We need the rear plate of a welded machine base that holds the servo drives. Take x from its middle, to the right as seen from the machine's front, and z from its lower edge. The base is 1670 wide, and the table's underside is at z 670.

Two doors, each 446 × 596, hang in this plate with a gap of 2 all round. Their centres are at x ±255, z 350. They hinge on the outer sides, with M5 screws at x ±494 and z 130, 170, 530 and 570; each screw reaches 6 into the plate. A stop frame for each door is welded to the plate's inner face and reaches 8 into the opening all round. Partitions 16 thick meet the plate from inside at x ±485 to ±501.

The largest drive, 260 × 400 × 260, must come out through a door. The supply cable's M40 gland sits at x 690, z 250.

About 8.6 kN comes down at each rear corner. The yearly need is 40.

One plate of 16 mm S235, 1670 × 670, is laser-cut, drilled and tapped, then welded into the base.

The doors and their gaps give two openings of 450 × 600, from x 30 to 480 on each side and from z 50 to 650. The stop frames leave 434 × 584 of each free, and the largest drive passes with 174 to spare in width. A post 60 wide stays between them, and both locks close towards it.

Outside the openings 355 of plate remains on each side, less the gland's 40 on the right. The corner load gives 8600/(315 × 16) = 1.7 N/mm² there.

The hinge threads lie right over the partitions' edges. They are therefore blind, 9 deep from outside, and nothing has to be drilled into the partitions or their welds. The gland's hole goes straight through the right-hand field, clear of the door.

The model, in build123d:

```python
"""Base back, drawn lying: y is the height above the lower edge, and z runs inward from the outer face."""

from build123d import *

def grid(us, vs):
    return [(u, v) for u in us for v in vs]


def both(size, about=0):
    return (about - size, about + size)


PITCH = {4: 0.7, 5: 0.8, 6: 1, 8: 1.25, 10: 1.5, 12: 1.75, 16: 2, 20: 2.5, 24: 3}
CORE = {4: 3.3, 5: 4.2, 6: 5, 8: 6.8, 10: 8.5, 12: 10.2, 16: 14, 20: 17.5, 24: 21}
BASE_HALF = 835
BASE_H = 700
BASE_PLATE = 16
TOP_PLATE = 30
SKIRT_H = BASE_H - TOP_PLATE
REAR_OPENING = (30, 480, 50, 650)  # x, x, z, z on each side
BASE_HINGES = (150, 550)
DOOR_GAP = 2
HINGE_SCREWS = grid([15], both(20))
SUPPLY_GLAND = 40
SUPPLY_AT = (690, 250)
HIGH = (Align.CENTER, Align.CENTER, Align.MAX)
CUT = Mode.SUBTRACT
FACING = {"+Z": (0, 0, 0), "-Z": (180, 0, 0), "+X": (0, 90, 0), "-X": (0, -90, 0), "+Y": (-90, 0, 0), "-Y": (90, 0, 0)}


def on(side, level, points=((0, 0),)):
    """Places on the face that looks toward side; the points give the other two coordinates in the order x, y, z."""
    k = "XYZ".index(side[1])
    return [Location((*p[:k], level, *p[k:]), FACING[side]) for p in points]


def middle(span):
    return (span[0] + span[1]) / 2


def slab(xs, ys, zs, mode=Mode.ADD, radius=0, bevel=0):
    """A rectangle between two x and two y, with round or bevelled corners, extruded between two z."""
    with BuildSketch(Plane.XY.offset(min(zs))) as outline:
        with Locations((middle(xs), middle(ys))):
            Rectangle(abs(xs[1] - xs[0]), abs(ys[1] - ys[0]))
        if radius:
            fillet(outline.vertices(), radius)
        if bevel:
            chamfer(outline.vertices(), bevel)
    extrude(outline.sketch, abs(zs[1] - zs[0]), dir=(0, 0, 1), mode=mode)


def bored(places, d, depth):
    with Locations(*places):
        Cylinder(d / 2, depth, align=HIGH, mode=CUT)


def tapped(places, size, depth):
    """Blind threads, drilled three pitches deeper."""
    bored(places, CORE[size], depth + 3 * PITCH[size])
    bored(places, size, depth)


def hinge_holes(edge, toward, heights):
    """For the leaves on a sheet that lies on that side of its edge."""
    return [(edge + toward * (u - DOOR_GAP / 2), z + v) for z in heights for u, v in HINGE_SCREWS]


with BuildPart() as plate:
    slab(both(BASE_HALF), (0, SKIRT_H), (0, BASE_PLATE))
    for side in both(1):
        slab([side * x for x in REAR_OPENING[:2]], REAR_OPENING[2:], (0, BASE_PLATE), CUT)
        tapped(on("-Z", 0, hinge_holes(side * REAR_OPENING[1], side, BASE_HINGES)), 5, 9)
    bored(on("-Z", 0, [SUPPLY_AT]), SUPPLY_GLAND, BASE_PLATE)

result = plate.part
```
